The push rod of an outdoor louvre actuator ends in this part, which connects it to a forked bracket with 22 mm between its cheeks. The pin is 6 mm or a quarter inch, square to the rod, with its centre 6 mm ahead of the rod's end face.

The rod is a stainless tube of 20 mm outside diameter, with an M17 × 1 internal thread 14 mm deep. Once this part is on the rod, a guide of 20.2 mm bore and the rod's seals are slid on over it. Inside the rod, the end of a spindle comes within 9.5 mm of that face. The pin must end up parallel to another pin at the far end of the actuator, although the rod's thread can start at any angle. The load is 1,500 N at worst, push or pull along the rod, in rain and from −20 to +45 °C. The shop will make 20,000 a year.

Rain and a bare metal joint call for stainless, and the shape is round, so this is 304 turned from bar and cross-drilled. The head keeps the rod's 20 mm diameter, which lets the guide pass and leaves 1 mm on each side in the fork.

The hole is 6.8 mm, for either pin. Its countersinks leave about 17.8 mm of bearing length, so a 6 mm pin presses with 1,500/(6 × 17.8) = 14 MPa. The head is 15 mm long, with 5.6 mm of metal ahead of the hole.

An 8 mm spigot with the M17 × 1 thread goes into the rod and stays 1.5 mm clear of the spindle. A 2 mm relief lets the thread run out before the shoulder. To line up the pin, the tip is screwed home, backed off by less than half a turn and locked with compound. A push then goes through the thread, not the shoulder. Backing off moves the pin out by less than 0.5 mm, so its centre ends up 6 to 6.5 mm ahead of the rod's end face. That misses the 6 mm asked for by up to 0.5 mm. Moving the hole 0.25 mm toward the rod would halve the error; to end it, the hole must be drilled after the tip is locked home in the rod.

CAD program (FreeCAD, mm):

```python
"""Rod tip."""

import math
import FreeCAD as App
import Part
from FreeCAD import Vector

LEAD_IN = 0.3
MOUNT_HOLE = 6.8  # for an M6 bolt or a 1/4 inch clevis pin
ROD_D = 20
ROD_THREAD = 17
RELIEF_D = 15.6
RELIEF = 2
TIP, TIP_HOLE, TIP_CHAMFER, TIP_SINK = 15, 9, (1.6, 2.5), 9
TIP_SPIGOT = 8


def half_section(points):
    """(radius, z) points as a face, to be revolved about Z."""
    corners = [Vector(r, 0, z) for r, z in points]
    return Part.Face(Part.makePolygon(corners + corners[:1]))


def rod_spigot(end):
    """(radius, z) of the thread that goes into the rod, from its shoulder at z = 0 to its end."""
    r, way = ROD_THREAD / 2, math.copysign(1, end)
    return [(RELIEF_D / 2, 0), (RELIEF_D / 2, way * RELIEF), (r, way * RELIEF), (r, end - way * 0.7), (r - 0.7, end)]


def tip_profile():
    r = ROD_D / 2
    return [(0, -TIP), (r - TIP_CHAMFER[0], -TIP), (r, TIP_CHAMFER[1] - TIP), (r, -LEAD_IN), (r - LEAD_IN, 0), *rod_spigot(TIP_SPIGOT), (0, TIP_SPIGOT)]


part = half_section(tip_profile()).revolve(Vector(0, 0, 0), Vector(0, 0, 1), 360)
hole_z = TIP_HOLE - TIP
part = part.cut(Part.makeCylinder(MOUNT_HOLE / 2, 2 * ROD_D, Vector(-ROD_D, 0, hole_z), Vector(1, 0, 0)))
for side in (1, -1):
    # 90 degree countersink, TIP_SINK wide at the rod's surface and carried on 1 mm beyond it
    sink_r = TIP_SINK / 2 + 1
    part = part.cut(Part.makeCone(sink_r, 0, sink_r, Vector(side * (ROD_D / 2 + 1), 0, hole_z), Vector(-side, 0, 0)))

result = part.removeSplitter()
Part.show(result)
```
